We need the housing that carries a drive wheel's axle on a floor-cleaning machine, 400 a year. Measure from the outer face of the frame's side plate, outward along the axle. The plate is 8 mm thick and has an 80.3 mm hole. Four M10 screws on a 106 mm circle, at 45 degrees to the vertical, pass through housing and plate into the motor's flange on the inner side. Nothing may reach past the plate's inner face.

Two 6205 bearings (25 × 52 × 15) sit from −3 to 12 and from 37 to 52. A 32 × 52 × 7 shaft seal follows outside them. The wheel loads the axle with 2.5 kN at 74.5, and with up to 750 N sideways at the floor, 125 below the axle. Its web turns at 66, inside a rim that leaves 160 mm of clear diameter. The floor is wet, with detergent.

The housing has to hold two bearings in line and pass 2.5 kN × 74.5 mm = 186 N·m to the plate, and 94 N·m more from the side force. It is round throughout, so it is turned from round bar in free-cutting steel and zinc plated. Nothing is welded to it, so that steel does no harm.

An 80 mm spigot, 7.5 long, centres it in the plate and takes the shear. The flange is 126 across and 12 thick, which leaves room for the M10 heads beside the 72 mm body. Both bearing seats are bored 0.016 under 52 mm, for a light press fit. They are plugged during plating and greased at assembly, because 0.008 mm of zinc on the wall would double the interference to 0.032 and take up the bearings' running clearance. A 45 mm bore between them leaves a shoulder for each outer ring. The outer seat runs on to 62, so the seal fits the same bore, and 4 mm remain to the wheel's web.

At the flange the body bends at 2,500 × 62.5 + 750 × 125 N·mm over 26,700 mm³, about 9 MPa. The 10 mm wall is therefore there to keep the seats round.

The part in FreeCAD (millimetres):

```python
"""Axle housing."""

import math
import FreeCAD as App
import Part
from FreeCAD import Vector

HEAVY_T = 8
HUB_PILOT, HUB_FLANGE, HUB_BOLT_R = 80, 126, 53
HUB_BEARINGS = (-3, 37)
SEAT_GRIP = 0.016


def polar(radius, angle):
    return radius * math.cos(math.radians(angle)), radius * math.sin(math.radians(angle))


def ring_of(radius, count, first=0):
    return [polar(radius, first + 360 * k / count) for k in range(count)]


def half_section(points):
    """Radii and heights as a face to revolve about z."""
    corners = [Vector(r, 0, z) for r, z in points]
    return Part.Face(Part.makePolygon(corners + corners[:1]))


HUB_BOLTS = ring_of(HUB_BOLT_R, 4, 45)

a, b, end, pilot = HUB_BEARINGS[0] + 15, HUB_BEARINGS[1], HUB_BEARINGS[1] + 25, 0.5 - HEAVY_T
outside = [(HUB_PILOT / 2 - 1, pilot), (HUB_PILOT / 2, pilot + 1), (HUB_PILOT / 2, 0), (HUB_FLANGE / 2, 0), (HUB_FLANGE / 2, 11), (HUB_FLANGE / 2 - 1, 12), (36, 12), (36, end - 1), (35, end)]
seat = 26 - SEAT_GRIP / 2
inside = [(27, end), (seat, end - 1), (seat, b), (22.5, b), (22.5, a), (seat, a), (seat, pilot + 1), (27, pilot)]
housing = half_section(outside + inside).revolve(Vector(0, 0, 0), Vector(0, 0, 1), 360)
housing = housing.cut([Part.makeCylinder(11 / 2, 12, Vector(x, y, 0)) for x, y in HUB_BOLTS])

result = housing
Part.show(result)
```
